Folding front right arm of a 290 g quadcopter, with one landing leg. Datum: hinge axis, at the arm's mid-height; x along the arm, z up, in mm.

- Hinge: a fixed plate lies over z = 4. Its spigot, 6.34 across, reaches 1.7 down; its stop lug (radius 3.3 to 4.5, 50 degrees wide, its middle 165 degrees anticlockwise from x with the arm out) 2.4. The arm swings 95 degrees toward the tail, clockwise from above.
- From below, a 3.2 pin with a 5.2 head, seated 9.2 under z = 4. A 5 mm spring, seated 8.2 under it, pushes up with 26 N a 6.2 cam ring that has four 1.26 keyways, the first 78 degrees anticlockwise from x, and must turn with the arm.
- Motor: axis parallel, at x = 68; foot at z = 0.4, 15 mm can, three M1.6 screws from below on an 8 circle.
- Leg: turned 19 degrees forward, ending at z = -24.4 on a separate foot; holds a 19 x 3.6 antenna.
- Hidden: three 0.7 wires, one 0.6 coaxial lead.
- Loads: 10 N up at the foot, 77 from the hinge; 1.7 N thrust.
- 50,000 a year.

The landing governs: 10 N × 77 mm = 0.77 N m at the hinge. Glass-filled nylon, PA6-GF30, gives stiffness at low mass, and moulding forms beam, knuckle, motor pad and leg in one piece.

The beam is 7.4 mm wide and 10.6 mm high, tall because the load is vertical. A channel 4.2 mm wide, open below, hides the wires; a bonded cover closes it. The wires leave through a notch on the tail side near the hinge, which is the place to watch in tests.

The knuckle is 9.4 mm across, so its rim bears on the plate about 4.6 mm out and the pin is only pulled: 770 / 4.6 = 167 N at the rim, less the landing's 10 N, plus the spring's 26 N, makes 183 N, or 14 MPa under its head. The head bears on a floor only 1 mm thick, which the spring relieves of its 26 N. The other 157 N act about 1 mm inside the wall of the 6.3 mm bore and bend the floor to about 6 × 157 × 1 / (π × 6.3 × 1²) = 48 MPa. Moist PA6-GF30 breaks at about 100, so it holds, but this floor too is a place to watch in tests. Four ribs in the bore key the cam, and a track in the rim runs on the lug and ends the swing.

The motor's foot sits in a well 13.8 mm wide, its screw heads sunk from below; the 15 mm can turns above the rim. A fillet joins the pad's underside to the leg, whose channel opens inward for the antenna.

The part in CadQuery (millimetres):

```python
"""Front arm right."""

import math
import cadquery as cq

HEAD_ROOM = 3.5
FRONT_SWEEP = 14.7
FRONT_REACH = 68
FRONT_FOLD = 95
BEAM_W, BEAM_H, CHANNEL_W, ARM_WALL = 7.4, 10.6, 4.2, 1.1
CHANNEL_COVE = 0.7  # under a front arm's roof
PAD_D, PAD_TOP, PAD_UNDER, MOTOR_FLOOR, MOTOR_WELL = 16, 3, -2.2, 0.4, 13.8
LEG_TURN, LEG_LENGTH, LEG_FOOT = -19, 27, 2.6
LEG_TOP, LEG_END = (7.3, 12.1, 4.6), (7.8, 11.7, 4.25)  # inner face, outer face, half width
LEG_FILLET = 2.6  # under the motor pad
LEG_CHANNEL = (10.45, 2.9)
KNUCKLE_D = 9.4
KNUCKLE_L = 10
KNUCKLE_TOP = 4
CAM_D = 6.2
CAM_KEYS, KEY_W, KEY_R = (45, 135, 225, 315), 1.1, 2.6  # the ribs that key a cam in its knuckle
SEAT_H, SOCKET_FLOOR, PIN_D, PIN_HEAD = 1.7, 8.2, 3.2, 9.2  # depths from the knuckle's mouth, but PIN_D is the pin's diameter
PIN_HEAD_D = 5.2
LUG_ANGLE = 50
LUG_H = 2.4
FACE_GAP, HINGE_PLAY = 0.08, 0.08  # a knuckle's end play, and its play on spigot and pin; greased
MOTOR_D = 15
MOTOR_BOLTS = 4


def polar(radius, angle):
    return radius * math.cos(math.radians(angle)), radius * math.sin(math.radians(angle))


FRONT_PAD = cq.Location((FRONT_REACH, 0, 0))
LEG = cq.Location((FRONT_REACH, 0, 0), (0, 0, 1), LEG_TURN)
FLIP = cq.Location((0, 0, 0), (1, 0, 0), 180)
FRONT_SOCKET = cq.Location((0, 0, KNUCKLE_TOP), (0, 0, 1), FRONT_SWEEP - FRONT_FOLD / 2) * FLIP
MOTOR_HOLES = [polar(MOTOR_BOLTS, a) for a in (0, 120, 240)]


def outline(points, z=0.0, inset=0.0, r=0.0):
    """An anticlockwise polygon at height z, moved inward by inset, with its corners rounded to r."""
    corners = [cq.Vector(x, y, z) for x, y in points]
    up = cq.Vector(0, 0, 1)
    moved = []
    for a, b, c in zip(corners[-1:] + corners[:-1], corners, corners[1:] + corners[:1]):
        n, m = (up.cross(way).normalized() for way in (b - a, c - b))
        moved.append(b + (n + m) * (inset / (1 + n.dot(m))))
    wire = cq.Wire.makePolygon(moved, close=True)
    if not r:
        return wire
    face = cq.Face.makeFromWires(wire)
    return face.fillet2D(r, face.Vertices()).outerWire()


def oblong(x0, x1, y0, y1):
    return [(x0, y0), (x1, y0), (x1, y1), (x0, y1)]


def is_flat(face):
    a, b, c = [v.Center() for v in face.Vertices()][:3]
    return abs((face.Center() - a).dot((b - a).cross(c - a).normalized())) < 1e-3


def block(x0, x1, y0, y1, z0, z1, draft=0.0, r=0.0):
    """A box from z0 to z1, its upright corners rounded to r; it narrows on the way by its draft."""
    lean = abs(z1 - z0) * math.tan(math.radians(draft))
    corners = oblong(x0, x1, y0, y1)
    lofted = cq.Solid.makeLoft([outline(corners, z0, 0, r), outline(corners, z1, lean, r and r - lean)], True)
    faces = [cq.Face.makeFromWires(face.outerWire()) if is_flat(face) else face for face in lofted.Faces()]
    return cq.Solid.makeSolid(cq.Shell.makeShell(faces))


def post(d, z0, z1, draft=0.0):
    """A round boss or hole, d across at z0; it narrows toward z1 by its draft."""
    h, start, way = abs(z1 - z0), cq.Vector(0, 0, z0), cq.Vector(0, 0, z1 - z0)
    if not draft:
        return cq.Solid.makeCylinder(d / 2, h, start, way)
    return cq.Solid.makeCone(d / 2, d / 2 - h * math.tan(math.radians(draft)), h, start, way)


def turned(profile, start=0.0, angle=360.0):
    """An (r, z) profile revolved about Z."""
    return (
        cq.Workplane("XZ")
        .polyline(profile)
        .close()
        .revolve(angle, (0, 0, 0), (0, 1, 0))
        .rotate((0, 0, 0), (0, 0, 1), start)
        .val()
    )


def loop(points):
    """The smooth closed curve, in two halves, that rounds off a polygon and touches the middle of each side."""
    corners = [cq.Vector(*p) for p in points]
    count, steps = len(corners), 4  # steps for each corner

    def spot(i):
        k, t = i // steps % count, i % steps / steps
        a, b, c = corners[k - 1], corners[k], corners[(k + 1) % count]
        return a * ((1 - t) ** 2 / 2) + b * (0.5 + t - t * t) + c * (t * t / 2)

    def heading(k):
        return corners[k % count] - corners[k % count - 1]

    n = count // 2
    halves = [
        cq.Edge.makeSpline(
            [spot(k * steps + i) for i in range(n * steps + 1)],
            tangents=[heading(k), heading(k + n)],
            parameters=[i / steps for i in range(n * steps + 1)],
            scale=False,
        )
        for k in (0, n)
    ]
    return cq.Wire.assembleEdges(halves)


def faired(rows, count):
    """Rows at even steps, on curves that pass through the given ones and never overshoot them."""
    steps = [math.hypot(b[0] - a[0], max(abs(v - u) for u, v in zip(a[1:], b[1:]))) ** 0.8 for a, b in zip(rows, rows[1:])]
    rates = [[(v - u) / h for u, v in zip(a, b)] for a, b, h in zip(rows, rows[1:], steps)]
    slopes = [rates[0], *([2 * p * q / (p + q) if p * q > 0 else 0 for p, q in zip(a, b)] for a, b in zip(rates, rates[1:])), rates[-1]]
    out = []
    for i in range(count):
        s, k = i * sum(steps) / (count - 1), 0
        while k < len(steps) - 1 and s > steps[k]:
            s, k = s - steps[k], k + 1
        t, h = s / steps[k], steps[k]
        out.append([(1 + 2 * t) * (1 - t) ** 2 * a + t * (1 - t) ** 2 * h * p + t * t * (3 - 2 * t) * b + t * t * (t - 1) * h * q for a, b, p, q in zip(rows[k], rows[k + 1], slopes[k], slopes[k + 1])])
    return out


def cam_keys(z0, z1, draft=0.0):
    key = block(KEY_R, 4, -KEY_W / 2, KEY_W / 2, z0, z1, draft)
    return [key.moved(cq.Location((0, 0, 0), (0, 0, 1), turn)) for turn in CAM_KEYS]


def hinge_socket():
    """The bore of a knuckle: round for the seat, four ribs for the cam, a floor for the spring, a recess for the pin's head."""
    bore = CAM_D + 0.2
    keyed = post(bore, 0, SOCKET_FLOOR, 0.5).cut(*cam_keys(SEAT_H, SOCKET_FLOOR + 0.1, -0.5))
    mouth = turned([(0, -1), (bore / 2 + 0.3, -1), (bore / 2 + 0.3, 0), (bore / 2 + 0.04, 0.3), (bore / 2 + 0.01, SEAT_H + 0.05), (0, SEAT_H + 0.05)])
    pin = post(PIN_D + HINGE_PLAY, PIN_HEAD + 0.1, 7, -1)
    head = post(PIN_HEAD_D + 0.3, PIN_HEAD, KNUCKLE_L + 1, -2)
    return mouth.fuse(keyed, pin, head).moved(FRONT_SOCKET)


def stop_track(start, fold):
    """The arc in a front knuckle's rim whose ends meet the lug."""
    profile = [(2, -1), (KNUCKLE_D / 2 + 0.2, -1), (KNUCKLE_D / 2 + 0.2, LUG_H + FACE_GAP), (2, LUG_H + FACE_GAP)]
    return turned(profile, start - LUG_ANGLE / 2, fold + LUG_ANGLE).moved(cq.Location((0, 0, KNUCKLE_TOP)) * FLIP)


def barrel(half, low, top):
    """The polygon of an arm's section, widest at the parting."""
    side = [(0.5, low), (0.88, low), (0.96, 0.55 * low), (1, 0.1 * low), (1, 0.1 * top), (0.94, 0.55 * top), (0.78, top), (0.35, top)]
    return [(y * half, z) for y, z in [*side, *((-y, z) for y, z in reversed(side))]]


def beam_stations():
    """x, half width, underside and top of an arm, from its hinge into its motor pad."""
    half, h = BEAM_W / 2, BEAM_H / 2
    rows = [
        (0, half, -h, h),
        (7, half, -h, h),
        (FRONT_REACH - 15, half, -h, h),
        (FRONT_REACH - 9.5, half + 0.7, -h, h - 0.1),
        (FRONT_REACH - 6.5, half + 2, -3.6, PAD_TOP + 0.9),
        (FRONT_REACH - 3.5, half + 3.2, PAD_UNDER + 0.15, PAD_TOP - 0.2),
    ]
    return faired(rows, 26)


def beam():
    return cq.Solid.makeLoft([loop([(x, y, z) for y, z in barrel(*size)]) for x, *size in beam_stations()])


def channel_lines():
    """The side view of an arm's cable channel: its mouth, and its roof."""
    rows = [row for row in beam_stations() if 6.5 < row[0] < FRONT_REACH - 7.5]
    rows = [[6.2, *rows[0][1:]], *rows[1::2]]
    mouth = [(x, z0 + 0.05) for x, _, z0, _ in rows]
    roof = [(x, min(z1 - ARM_WALL - 0.1, 4)) for x, _, _, z1 in rows]
    end = FRONT_REACH - MOTOR_WELL / 2 + 0.9
    return [*mouth, (end, -3.2)], [*roof, (end, 1.9)]


def channel():
    _, roof = channel_lines()
    x0, x1 = roof[0][0], roof[-1][0]
    return (
        cq.Workplane("XZ")
        .polyline([(x0 - 1, -12), (x1 + 1, -12), (x1 + 1, roof[-1][1]), *reversed(roof), (x0 - 1, roof[0][1])])
        .close()
        .extrude(5, both=True)
        .intersect(block(x0, x1, -CHANNEL_W / 2, CHANNEL_W / 2, -6, 14, 0.6))
    )


def coved_channel():
    """The channel, with its roof rounded into its walls."""
    end = FRONT_REACH - MOTOR_WELL / 2
    return (
        channel()
        .edges()
        .filter(lambda e: all(v.Z > 0 for v in e.Vertices()) and (abs(e.Center().y) > 1 or e.Center().x < end / 2))
        .fillet(CHANNEL_COVE)
    )


def ledges():
    """Ribs in the channel that the cover is bonded on."""
    mouth, _ = channel_lines()
    return [block(x - 0.5, x + 0.5, y0, y1, z + 1.12, z + 11, -0.5) for x, z in (mouth[1], mouth[-4]) for y0, y1 in ((1.45, 2.4), (-2.4, -1.45))]


def motor_pad():
    r = PAD_D / 2
    profile = [(0, PAD_UNDER), (r - 1.4, PAD_UNDER), (r - 0.5, PAD_UNDER + 0.4), (r - 0.1, PAD_UNDER + 1.2), (r, 0), (r - 0.1, PAD_TOP - 0.9), (r - 0.25, PAD_TOP), (0, PAD_TOP)]
    return turned(profile, 90).moved(FRONT_PAD)


def motor_seat():
    well = turned([(0, MOTOR_FLOOR), (MOTOR_WELL / 2 - 0.1, MOTOR_FLOOR), (MOTOR_WELL / 2, PAD_TOP + 0.05), (MOTOR_D / 2 + 0.3, PAD_TOP + 0.05), (MOTOR_D / 2 + 0.9, 7), (0, 7)], 90)
    hole = turned([(0, -4), (HEAD_ROOM / 2 + 0.05, -4), (HEAD_ROOM / 2, MOTOR_FLOOR - 1.2), (0.93, MOTOR_FLOOR - 1.2), (0.9, 0), (0.94, 1), (0, 1)])
    return [well.moved(FRONT_PAD), *(hole.moved(FRONT_PAD * cq.Location((x, y, 0))) for x, y in MOTOR_HOLES)]


def leg_size(z):
    """Inner face, outer face and half width of the leg at that height."""
    return [a + (b - a) * -min(z, 0) / LEG_LENGTH for a, b in zip(LEG_TOP, LEG_END)]


def leg_ring(z, inset=0.0, inner=None):
    x0, x1, half = leg_size(z)
    return outline(oblong(x0 if inner is None else inner, x1, -half, half), z, inset, 1.5 - inset * 0.8)


def leg_head(z, inset):
    """The leg's top, which runs out into the motor pad."""
    _, face, half = leg_size(z)
    return outline([(3, -6.9), (9.2, -half), (face, -half), (face, half), (9.2, half), (3, 6.9)], z, inset, 1.5 - inset * 0.8)


def leg_fillet():
    """The rounding between the pad's underside and the leg."""
    rows = [polar(LEG_FILLET, angle) for angle in (80, 55, 30, 8)]
    return cq.Solid.makeLoft([leg_ring(PAD_UNDER + 0.1 - rows[0][1] + up, 0.02, LEG_TOP[0] - LEG_FILLET + out) for out, up in rows])


def leg_channel():
    floor, half = LEG_CHANNEL
    return block(4, floor, -half, half, PAD_UNDER, -LEG_LENGTH - 1, -0.5, 1)


def antenna_hole():
    return block(MOTOR_WELL / 2 - 1.1, MOTOR_WELL / 2 + 0.5, -0.7, 0.7, PAD_UNDER - 1, MOTOR_FLOOR + 0.6)


def make_front_arm_left():
    heel = LEG_FOOT - LEG_LENGTH
    knuckle = turned([(0, KNUCKLE_TOP - KNUCKLE_L), (KNUCKLE_D / 2 - 0.1, KNUCKLE_TOP - KNUCKLE_L), (KNUCKLE_D / 2, 0), (KNUCKLE_D / 2 - 0.07, KNUCKLE_TOP), (0, KNUCKLE_TOP)], 180)
    head = cq.Solid.makeLoft([leg_head(z, inset) for z, inset in ((PAD_UNDER + 0.1, 0), (0, 0), (0.9, 0.15), (1.6, 0.6), (1.9, 1.3))], True)
    leg = cq.Solid.makeLoft([leg_ring(PAD_UNDER + 0.1), leg_ring(heel)], True)
    arm = (
        cq.Workplane(obj=beam())
        .union(motor_pad())
        .union(knuckle)
        .union(head.moved(LEG))
        .union(leg.moved(LEG))
        .union(leg_fillet().moved(LEG))
    )

    cable_way = coved_channel()
    for ledge in ledges():
        cable_way = cable_way.cut(ledge)

    arm = arm.cut(post(2 * 5.3, KNUCKLE_TOP, 9)).cut(cable_way).cut(leg_channel().moved(LEG))
    for tool in motor_seat():
        arm = arm.cut(tool)
    return (
        arm.cut(hinge_socket())
        .cut(stop_track(180 - FRONT_SWEEP, FRONT_FOLD))
        .cut(antenna_hole().moved(LEG))
        .cut(block(6.3, 8.9, 0, 6, -7, 0, 1))  # the wires leave here
    )


result = make_front_arm_left().mirror("XZ")
```
